The outer winding of a transformer coil stops short of the coil's ends. A ring at each end must make up the height, carry the clamping force and let air and leads through.

- Datum: the coil's axis. The winding is 108.4 × 203.8 mm inside (corners 21.2 mm) and 144.4 × 259.8 mm outside (corners 39.2 mm).
- Winding height 205.2 mm, centred in a 226 mm coil.
- Air ducts 10 mm deep and 119 mm wide run up through the winding at front and rear, starting 110.9 mm from the axis.
- Two strips, 7.1 × 2.24 mm, leave downward at the front: one 20 mm right of the middle and 103.3 mm from the axis, the other 20 mm left and 128.5 mm from it.
- Supports press on the sides only, over at least the middle 140 mm of depth.
- 220 °C; 10 kV impulse to the earthed core.
- 2,400 a year, one design for both ends.

Aramid board strip is wound in beside each layer until the ring has the winding's own section, 10.4 mm high. Each layer's last turn then has board against it, and the material bears 220 °C.

The 10 mm ducts run straight on through the ring at front and rear. A closed ring would stop the air that cools the middle of the winding. The two sides stay solid, 18 mm thick, and give the supports 2 × 18 × 140 = 5,040 mm² to press on.

Two notches at the front take the leads, one from the inner face and one from the outer. Each is 10 mm wide and 4 mm deep, so a strip has about 1.5 mm free beside it and behind it and its covering is not pinched. They lie outside the area under the supports.

The part in build123d (millimetres):

```python
"""Primary collar."""

from functools import cache
from build123d import *

SMALL_R = 2
LEG_W = 70
STACK = 110
WINDOW_H = 250
TURN_PITCH = 7.6
HALF_LAYER, BREAK_H = 12, 3 * TURN_PITCH  # turns on each side of the break in the outer layer, and its height
BLOCK_T = 12
COIL_H = WINDOW_H - 2 * BLOCK_T
WINDING_H = 2 * HALF_LAYER * TURN_PITCH + BREAK_H
END_COLLAR = (COIL_H - WINDING_H) / 2
WEDGE_GAP = 8
TUBE_T, SECONDARY_BUILD, BARRIER_T, PRIMARY_HALF = 2, 14, 1, 9
SHIELD_T = 0.2
LAP_STRIP_T = 0.5
SHIELD_STEP = SHIELD_T + LAP_STRIP_T
DUCT = 10  # at front and rear only; in the windows the layers lie on each other


def over(outline, build, duct=0):
    """The outline (half width, half depth, corner radius) after winding on a build and laying in a duct."""
    return outline[0] + build, outline[1] + build + duct, outline[2] + build


TUBE_IN = (LEG_W / 2 + 1, STACK / 2 + WEDGE_GAP, 3)
TUBE_OUT = over(TUBE_IN, TUBE_T)
SECONDARY_IN = over(TUBE_OUT, 0, DUCT)
SECONDARY_OUT = over(SECONDARY_IN, SECONDARY_BUILD)
BARRIER_IN = over(SECONDARY_OUT, 0, DUCT)
SHIELD_IN = over(BARRIER_IN, BARRIER_T)
SHIELD_OUT = over(SHIELD_IN, SHIELD_T)
PRIMARY_IN = over(SHIELD_OUT, BARRIER_T, SHIELD_STEP)
PRIMARY_MID = over(PRIMARY_IN, PRIMARY_HALF)
PRIMARY_OUT = over(PRIMARY_MID, PRIMARY_HALF, DUCT)
PRIMARY_DUCT_W = 119
EXIT_X = 20
EXIT_NOTCH = (10, 4)


def band(inner, outer):
    """Section of a coil layer between two outlines."""
    with BuildSketch() as section:
        RectangleRounded(2 * outer[0], 2 * outer[1], outer[2])
        RectangleRounded(2 * inner[0], 2 * inner[1], inner[2], mode=Mode.SUBTRACT)
    return section.sketch


def primary_section(outer):
    """Two packs of three layers, with a duct between them at front and rear."""
    x, y, r = PRIMARY_MID
    with BuildSketch() as ducts:
        RectangleRounded(2 * x, 2 * (y + DUCT), r)
        Rectangle(PRIMARY_DUCT_W, 2 * PRIMARY_OUT[1], mode=Mode.INTERSECT)
        RectangleRounded(2 * x, 2 * y, r, mode=Mode.SUBTRACT)
    with BuildSketch() as section:
        add(band(PRIMARY_IN, outer))
        add(ducts.sketch, mode=Mode.SUBTRACT)
    return section.sketch


@cache
def make_primary_collar():
    with BuildPart() as collar:
        extrude(primary_section(PRIMARY_OUT), END_COLLAR / 2, both=True)
        with BuildSketch():  # lead notches
            with Locations((EXIT_X, -PRIMARY_IN[1]), (-EXIT_X, -PRIMARY_OUT[1])):
                RectangleRounded(EXIT_NOTCH[0], 2 * EXIT_NOTCH[1], SMALL_R)
        extrude(amount=END_COLLAR / 2, both=True, mode=Mode.SUBTRACT)
    return collar.part


result = make_primary_collar()
```
